Four posts, 6,000 a year, form the frame of an outdoor charger between a base plate 11 mm above the ground and a top plate at 1,290 mm, and their outsides follow its 251 x 351 mm outline (ends of radius 175.5, sides 588, corners 28). From the charger's axis, each holds the outer 6 mm of two 2 mm panels with 2 mm of foam behind them: a side panel with its face at y = 152, in sight up to x = 76, and one with its face at x = 93.8 in front or 111 at the rear, in sight up to y = 110; M5 slot nuts, 18 x 8 x 6.5 mm, sit behind the face x = 76 along y = 134, and both plates have M6 holes at (102.5, 133.5) and (81.2, 115.2). A 1 kN shove at 1,440 mm pulls a post with 3.9 kN (1,429 N m / 184 mm / 2), and a quarter more toward a corner.

A constant section and 6,000 pieces a year call for an extrusion. I use 6063-T6, sawn to 1,279 mm and anodised against the weather.

Every post has both the front panel's groove and the rear panel's. One section, turned over where needed, then serves all four corners, so both ends are tapped alike. It fits a 62 mm circle, with a 2.5 mm outer wall and 1.8 mm webs.

The grooves are 4.1 mm wide: 2 mm for the panel, 2 mm for the foam and 0.1 mm of play. They are 7 mm deep, and a small nib in each mouth lets the foam snap in. The nut slot is 8.4 mm wide inside, for 8 mm nuts, and its 5.5 mm mouth passes an M5 screw.

Two ports are tapped M6, 24 mm deep. At worst their screws share about 4.8 kN, and 2.4 kN on 20 mm² is 120 MPa.

Each port opens into the post's hollow by a mouth 2.4 mm wide, and the die's tongue for the 5 mm core hangs from that neck. The mouth runs 7 mm from the port's centre. At 5.3 mm, just past the port's wall, the metal beside the front groove would half shut the mouth at (81.2, 115.2), and the tongue could snap at a neck of only 1.2 mm. The longer mouth clears that metal at 6.9 mm.

CAD program (build123d, mm):

```python
"""Corner post. x and y run from the charger's axis; z = 0 is the middle of the post's length, 650.5 mm above the ground."""

from math import atan2, degrees, sqrt
from build123d import *

WIDTH = 375
DEPTH = 275
SIDE_R, CORNER_R, LEAST_CORNER_R = 600, 40, 10
SHEET = 2  # thickness of the aluminium panels
CLEAR = {3: 3.4, 3.5: 3.9, 4: 4.5, 5: 5.5, 6: 6.6, 12: 14}  # clearance holes by thread
MAT_T = 3
BASE_T = 8
FOOT_Z = MAT_T + BASE_T
POST_INSET, POST_X = 12, 76  # a side panel shows between the posts, from -POST_X to POST_X
POST_Y, POST_TOP = 110, 1290
POST_WALL, POST_WEB, POST_LIP_R, POST_FILLET = 2.5, 1.8, 1.5, 0.6
GROOVE_DEPTH = 7
GROOVE_PLAY = 0.1
WEDGE_FITTED = 2
WEDGE_NIB = (1.5, 0.6)  # long and high, in the groove's mouth: the seal's shoulder snaps in behind it
PORTS = [(102.5, 133.5), (81.2, 115.2)]  # screw ports, tapped M6 at both ends
PORT_CORE, PORT_OD, PORT_MOUTH, PORT_TAP = 5, 9.6, (7, 2.4), 24  # the mouth: long, from the port's centre to past the metal beside the front groove, and wide
NUT_SLOT_Y, NUT_SLOT_W, NUT_SLOT_DEPTH = 134, 8.4, 7.5  # takes the slot nuts and the screws' ends
FASCIA_Y = 152
REAR_X, FRAME_X = 111, 93.8  # outer faces of rear panel and door frame


def plan(inset, z=0):
    """The pedestal's outline, set in by inset, at height z."""
    end, side, corner = WIDTH / 2 - inset, SIDE_R - inset, max(CORNER_R - inset, LEAST_CORNER_R)
    far = Vector(DEPTH / 2 - SIDE_R, 0)  # centre of the side arc
    x = ((side - corner) ** 2 - (end - corner) ** 2 - far.X ** 2) / (-2 * far.X)
    centre = Vector(x, sqrt((end - corner) ** 2 - x ** 2))
    a, b = far + (centre - far).normalized() * side, centre.normalized() * end
    points = [(a.X, -a.Y), (a.X, a.Y), (b.X, b.Y), (-b.X, b.Y), (-a.X, a.Y), (-a.X, -a.Y), (-b.X, -b.Y), (b.X, -b.Y)]
    with BuildSketch(Plane.XY.offset(z)) as outline:
        with BuildLine():
            for p, q, r in zip(points, points[1:] + points[:1], (side, corner, end, corner) * 2):
                RadiusArc(p, q, -r)
        make_face()
    return outline.sketch


def sharp_vertices(sketch):
    """Where its outline has a kink."""
    def kinked(vertex):
        first, second = (edge % k for edge in sketch.edges() for k in (0, 1) if (edge @ k - Vector(vertex)).length < 0.001)
        return first.cross(second).length > 0.1
    return sketch.vertices().filter_by(kinked)


def discs(points, d):
    """Round holes, to be taken from a sketch."""
    with BuildSketch() as holes:
        with Locations(*points):
            Circle(d / 2)
    return holes.sketch


def span(x0, x1, y0, y1):
    with BuildSketch() as field:
        with Locations(((x0 + x1) / 2, (y0 + y1) / 2)):
            Rectangle(abs(x1 - x0), abs(y1 - y0))
    return field.sketch


def post_slots(grow=0):
    """The post's three panel grooves and its nut slot, widened by grow on each side; one side of each groove moves by four times that, to keep the metal there solid."""
    before, behind = GROOVE_PLAY + grow, SHEET + WEDGE_FITTED + grow
    with BuildSketch() as slots:
        add(span(0, POST_X + GROOVE_DEPTH + grow, FASCIA_Y - behind, FASCIA_Y + before + 3 * grow))
        add(span(REAR_X - behind, REAR_X + before + 3 * grow, 0, POST_Y + GROOVE_DEPTH + grow))
        add(span(FRAME_X - behind - 3 * grow, FRAME_X + before, 0, POST_Y + GROOVE_DEPTH + grow))
        with Locations((POST_X + POST_WEB + NUT_SLOT_DEPTH / 2, NUT_SLOT_Y)):
            Rectangle(NUT_SLOT_DEPTH + 2 * grow, NUT_SLOT_W + 2 * grow)
    return slots.sketch


def post_section():
    """The extrusion, as it stands in the corner +x, +y."""
    with BuildSketch() as hollow:
        add(plan(POST_INSET + POST_WALL))
        add(span(POST_X + POST_WEB, DEPTH, POST_Y + POST_WEB, WIDTH), mode=Mode.INTERSECT)
        add(post_slots(POST_WEB), mode=Mode.SUBTRACT)
        add(discs(PORTS, PORT_OD), mode=Mode.SUBTRACT)
        add(span(POST_X, PORTS[1][0] + PORT_OD / 2, POST_Y, PORTS[1][1]), mode=Mode.SUBTRACT)
        add(span(POST_X, PORTS[1][0], POST_Y, PORTS[1][1] + PORT_OD / 2), mode=Mode.SUBTRACT)
        with Locations(Location(PORTS[0], degrees(atan2(PORTS[0][1] - PORTS[1][1], PORTS[0][0] - PORTS[1][0])))):
            Rectangle(PORT_OD, PORT_OD, align=(Align.MIN, Align.CENTER), mode=Mode.SUBTRACT)
        fillet(sharp_vertices(hollow), POST_FILLET)
        add(discs(PORTS, PORT_CORE))
        for port, other in (PORTS, PORTS[::-1]):  # each port opens toward the other
            with Locations(Location(port, degrees(atan2(other[1] - port[1], other[0] - port[0])))):
                Rectangle(*PORT_MOUTH, align=(Align.MIN, Align.CENTER))
    with BuildSketch() as section:
        add(plan(POST_INSET))
        add(span(POST_X, DEPTH, POST_Y, WIDTH), mode=Mode.INTERSECT)
        fillet([v for v in section.vertices() if v.X < POST_X + 0.1 or v.Y < POST_Y + 0.1], POST_LIP_R)
        add(post_slots(), mode=Mode.SUBTRACT)
        (nib_l, nib_h), behind = WEDGE_NIB, SHEET + WEDGE_FITTED
        add(span(POST_X, POST_X + nib_l, FASCIA_Y - behind, FASCIA_Y - behind + nib_h))
        for x in (REAR_X, FRAME_X):
            add(span(x - behind, x - behind + nib_h, POST_Y, POST_Y + nib_l))
        with Locations((POST_X, NUT_SLOT_Y)):
            Rectangle(3 * POST_WEB, CLEAR[5], mode=Mode.SUBTRACT)
        add(hollow.sketch, mode=Mode.SUBTRACT)
    return section.sketch


half = (POST_TOP - FOOT_Z) / 2
with BuildPart() as post:
    extrude(post_section(), amount=half, both=True)
    with Locations(*[(x, y, k * (half - PORT_TAP / 2)) for x, y in PORTS for k in (-1, 1)]):
        Cylinder(3, PORT_TAP, mode=Mode.SUBTRACT)  # tapped M6

result = post.part
```
